The printer's control board, 210 x 34 mm, needs an open-topped housing between two motors that stand 249 mm apart. Both ends rest on plates, each with an M3 screw from below, 112 mm either side of the middle. On one long side the moving head comes within 20.5 mm of the housing's centreline; the user reaches the other. The board lies 6 mm above the plates, its middle 10 mm to one side, on six M3 supports: at its corners, 202 x 25 mm apart, and at two points across its middle. A separate lid closes top and ends, 39 mm above the plates. The reachable side takes an 8 mm supply jack, a 19 x 12.7 mm rocker switch, the board's USB socket, a clip for the filament tube and two cable entries, whose cables arrive with plugs on. 100 a year.

I fold a channel from 1.5 mm 5052 sheet: 236 mm long, 39 mm wide and 39.1 mm high. That leaves about 6 mm to each motor and 1 mm to the moving head. Two bends make floor and walls, and the open ends are left to the lid.

The sheet is too thin for good threads. Six self-clinching standoffs carry the board, and two clinch nuts at 112 mm from the middle take the screws from below. All of them use 4.2 mm holes.

The reachable wall holds every opening: 8.2 mm for the jack, 19 x 12.7 mm for the switch, a 12 x 8.5 mm USB window and a 3.4 mm hole for the tube's clip. The cables come with their plugs on, so closed holes won't do. Each entry is a 13 mm hole with an 11 mm wide notch up to the edge, and the cable is laid in from above with a split grommet.

CAD program (CadQuery, mm):

```python
"""Controller tray."""

import cadquery as cq

M3_CLEAR = 3.4
CLINCH_D = 4.2  # hole for an M3 self-clinching nut or standoff
FILAMENT_D = 1.75
FEED_WHEEL_D = 11
FILAMENT_Y = (FEED_WHEEL_D + FILAMENT_D) / 2
CASE_LENGTH = 236
CASE_WIDTH = 39
CASE_T = 1.5
CASE_SCREW_X = 112
BOARD_T = 1.6
BOARD_X = 10
BOARD_Z = 6
BOARD_CORNERS = [(x, y) for x in (-101, 101) for y in (-12.5, 12.5)]
BOARD_MIDDLE = [(0, -12.5), (0, 6)]
USB_X = 22
USB_WINDOW = (12, 8.5)
PILLAR_LENGTH = 30  # pillars that stand on the board and carry the lid
CASE_HEIGHT = BOARD_Z + BOARD_T + PILLAR_LENGTH + CASE_T
JACK_X, JACK_HOLE, ROCKER_X, ROCKER_CUTOUT, PANEL_Z = 66, 8.2, 44, (19, 12.7), 24
GROMMET_HOLE = 13
GROMMET_NOTCH = 11
GROMMET_X = (-105, 98)
GROMMET_Z = 29
P_CLIP_SCREW = 7
TUBE_CLIP_Z = 28


def channel(width, height, length, thickness, radius):
    """A U of sheet, open upward, across y and along x."""
    inside = (
        cq.Workplane("XY", origin=(0, 0, thickness))
        .box(length, width - 2 * thickness, height, centered=(True, True, False))
        .edges("|X and <Z")
        .fillet(radius)
    )
    return (
        cq.Workplane("XY")
        .box(length, width, height, centered=(True, True, False))
        .edges("|X and <Z")
        .fillet(radius + thickness)
        .cut(inside)
    )


FRONT = cq.Workplane("XZ", origin=(0, CASE_WIDTH / 2, 0))
CASE_CLINCHES = [(side * CASE_SCREW_X, 0) for side in (-1, 1)]
STANDOFFS = [(BOARD_X + x, y) for x, y in BOARD_CORNERS + BOARD_MIDDLE]

clinch_holes = cq.Workplane("XY").pushPoints(STANDOFFS + CASE_CLINCHES).circle(CLINCH_D / 2).extrude(CASE_T)

jack = FRONT.center(JACK_X, PANEL_Z).circle(JACK_HOLE / 2).extrude(CASE_T)
rocker = FRONT.center(ROCKER_X, PANEL_Z).rect(*ROCKER_CUTOUT).extrude(CASE_T)
usb = (
    FRONT.center(BOARD_X + USB_X, BOARD_Z + BOARD_T + 2.5)
    .rect(*USB_WINDOW)
    .extrude(CASE_T)
    .edges("|Y")
    .fillet(1)
)
# the cables are laid in from above, with their plugs on
grommets = FRONT.pushPoints([(x, GROMMET_Z) for x in GROMMET_X]).circle(GROMMET_HOLE / 2).extrude(CASE_T)
notches = (
    FRONT.pushPoints([(x, GROMMET_Z + CASE_HEIGHT / 2) for x in GROMMET_X])
    .rect(GROMMET_NOTCH, CASE_HEIGHT)
    .extrude(CASE_T)
)
tube_clip = FRONT.center(P_CLIP_SCREW - FILAMENT_Y, TUBE_CLIP_Z).circle(M3_CLEAR / 2).extrude(CASE_T)

result = (
    channel(CASE_WIDTH, CASE_HEIGHT, CASE_LENGTH, CASE_T, CASE_T)
    .cut(clinch_holes)
    .cut(jack)
    .cut(rocker)
    .cut(usb)
    .cut(grommets)
    .cut(notches)
    .cut(tube_clip)
)
```
